A mecanum wheel's rollers each need a rigid centre between the polyurethane tread and the bearings.

- Bearings: a flanged plain bush at each end, 12 mm outside diameter. Its body reaches 11 mm in, and its 1 mm flange lies against the end face. The flanges leave 103 mm between them.
- A fixed 10 mm axle runs right through and must not be touched between the bushes.
- Tread: moulded on, 36 mm in diameter at the middle and 24.7 mm at the ends. It should be at least 4 mm thick everywhere.
- Load: up to 3.4 kN across the roller at a floor joint, and 1.1 kN along it at peak wheel torque, in either direction. The tread must neither slide off nor turn on its seat.
- 4,800 a year, so handling time counts.

At the ends, a 24.7 mm tread at least 4 mm thick leaves no more than 16.7 mm for the core. I make the ends 16 mm, which keeps 2 mm of wall round each 12 mm bush seat. The middle can be stouter: 20 mm outside and 11 mm inside, which clears the axle by 0.5 mm all round.

With 3.4 kN at mid-length and bush centres 93 mm apart, the bending moment is 79 N m and the stress about 111 MPa. 6061-T6 yields at more than twice that and keeps the wheel light.

The change of diameter does a second job. Between 16 mm tapers, the thicker belly keys the tread against thrust both ways. Knurls on the slim ends stop it from turning.

The core starts as drawn tube, so the middle needs no boring. Each end is turned down, knurled and only then bored on the lathe, as knurling would squeeze a finished bush seat. Then the cores are tumbled, degreased and coated outside with a bonding agent for polyurethane, so that the tread bonds.

CAD program (CadQuery, mm):

```python
"""Roller core. Its belly keys the tread against thrust, and the knurls on both ends, which are not drawn, against turning."""

import cadquery as cq

SMALL_EDGE = 0.3
TREAD_L = 103
CORE_L, CORE_D, CORE_WALL, CORE_BORE, CORE_SEAT_L = TREAD_L, 20, 4.5, 12, 12
CORE_END_D, CORE_END_L, CORE_TAPER_L = 16, 14, 16                   # slim ends leave the tread 4 mm thick there

CORE_SEAT, CORE_NECK = CORE_L / 2 - CORE_SEAT_L, CORE_L / 2 - CORE_END_L
CORE_BELLY = CORE_NECK - CORE_TAPER_L

outside = [
    (CORE_END_D / 2, -CORE_L / 2),
    (CORE_END_D / 2, -CORE_NECK),
    (CORE_D / 2, -CORE_BELLY),
    (CORE_D / 2, CORE_BELLY),
    (CORE_END_D / 2, CORE_NECK),
    (CORE_END_D / 2, CORE_L / 2),
]
inside = [
    (CORE_BORE / 2, -CORE_L / 2),
    (CORE_BORE / 2, -CORE_SEAT),
    (CORE_D / 2 - CORE_WALL, -CORE_SEAT),
    (CORE_D / 2 - CORE_WALL, CORE_SEAT),
    (CORE_BORE / 2, CORE_SEAT),
    (CORE_BORE / 2, CORE_L / 2),
]

core = (
    cq.Workplane("XZ")
    .polyline(outside + inside[::-1])
    .close()
    .revolve(360, (0, 0, 0), (0, 1, 0))
    .faces("<Z or >Z")
    .edges()
    .chamfer(SMALL_EDGE)
)

result = core
```
